A cross shaft takes the travel drive of a pallet shuttle to both its sides, at 259 rpm. From the vehicle's middle, its end bearings, with 17 mm bores, lie at ±435 to ±445. A gear with a 20 mm bore sits from +201 to +237; its hub runs in a bearing of its own and so supports the shaft there. Two chain sprockets, also of 20 mm bore, sit from 359 to 397 on either side. The gear brings in 116 N m at peak, half for each end. At assembly the shaft is pushed in endways through the gear, which is already in place, and the sprockets follow from the ends. 300 are made a year.

Because the shaft enters through the gear, nothing on the length that passes through may exceed the gear's bore. So it is one plain diameter of 20 mm between its journals, ground centreless to h7, with the gear held between two circlips and not by a shoulder.

Each end carries 58 N m. At the circlip grooves, 19 at the root, that is 43 MPa of shear, easy for 42CrMo4. The gear is off centre, so the long end twists more: 1.6° against 0.4° at peak. The wheels at the two sides can live with that difference.

The ends step down to 17 mm journals at ±434.8, leaving 0.2 at each bearing so that the shaft is not squeezed lengthways. The sprockets get 6 × 6 × 25 keys at ±378, and the gear, which takes the whole torque, one 32 long. The shaft measures 892 overall.

CAD program (FreeCAD, mm):

```python
"""Lane shaft. Ground to h7 between its journals, so that gear and sprockets slide on"""

import FreeCAD as App
import Part
from FreeCAD import Vector

SIDES = (-1, 1)
SMALL_KEY = (6, 6, 3.5, 25)  # width, height, shaft depth, length
GEAR_KEY = SMALL_KEY[:3] + (32,)
B6003_BORE, B6003_WIDTH = 17, 10
B6907_WIDTH = 10
SIDE_Y = 435
PARTITION_Y, PARTITION_THICK = 199, 12
BLOCK_THICK = 40
BLOCK_LIP = 2
BLOCK_Y = SIDE_Y - BLOCK_THICK
PARTITION_OUT = PARTITION_Y + PARTITION_THICK
LANE_SHAFT_D = 20
GEAR_Y = 215
GEAR_WIDTH = 22
WHEEL_SPROCKET_LENGTH = 38
LANE_SPROCKET_Y = BLOCK_Y + BLOCK_LIP - WHEEL_SPROCKET_LENGTH


def cylinder(d, z0, z1):
    return Part.makeCylinder(d / 2, z1 - z0, Vector(0, 0, z0))


def keyseat(d, middle, key):
    width, height, shaft_depth, length = key
    x, r, h = d / 2 - shaft_depth, width / 2, (length - width) / 2
    a, b = Vector(x, -r, middle - h), Vector(x, -r, middle + h)
    c, e = Vector(x, r, middle + h), Vector(x, r, middle - h)
    slot = Part.Wire([
        Part.LineSegment(a, b).toShape(),
        Part.Arc(b, Vector(x, 0, middle + h + r), c).toShape(),
        Part.LineSegment(c, e).toShape(),
        Part.Arc(e, Vector(x, 0, middle - h - r), a).toShape(),
    ])
    return Part.Face(slot).extrude(Vector(height, 0, 0))


CLIP_GROOVE = 1.3
SHAFT_CLIP_ROOT = 19


def clip_groove(root, z):
    return cylinder(2 * root, z, z + CLIP_GROOVE).cut(cylinder(root, z - 1, z + CLIP_GROOVE + 1))


LANE_SHAFT_SHOULDER, LANE_SHAFT_END = SIDE_Y - 0.2, SIDE_Y + B6003_WIDTH + 1
LANE_SHAFT_KEYS = [s * (LANE_SPROCKET_Y + WHEEL_SPROCKET_LENGTH / 2) for s in SIDES]
GEAR_HUB_Y = PARTITION_OUT - B6907_WIDTH
GEAR_KEY_Y, GEAR_FLOAT = (GEAR_HUB_Y + GEAR_Y + GEAR_WIDTH) / 2, 0.3
SHAFT_CLIPS_Y = (GEAR_HUB_Y - GEAR_FLOAT - CLIP_GROOVE, GEAR_Y + GEAR_WIDTH + GEAR_FLOAT)

shaft = cylinder(LANE_SHAFT_D, -LANE_SHAFT_SHOULDER, LANE_SHAFT_SHOULDER)
shaft = shaft.fuse(cylinder(B6003_BORE, -LANE_SHAFT_END, LANE_SHAFT_END)).removeSplitter()

# a lead-in at both ends
ends = [e for e in shaft.Edges if abs(e.BoundBox.ZLength) < 0.01 and abs(abs(e.CenterOfMass.z) - LANE_SHAFT_END) < 0.01]
shaft = shaft.makeChamfer(1, ends)

for z in LANE_SHAFT_KEYS:
    shaft = shaft.cut(keyseat(LANE_SHAFT_D, z, SMALL_KEY))
shaft = shaft.cut(keyseat(LANE_SHAFT_D, GEAR_KEY_Y, GEAR_KEY))
for y in SHAFT_CLIPS_Y:
    shaft = shaft.cut(clip_groove(SHAFT_CLIP_ROOT, y))

result = shaft
Part.show(result)
```
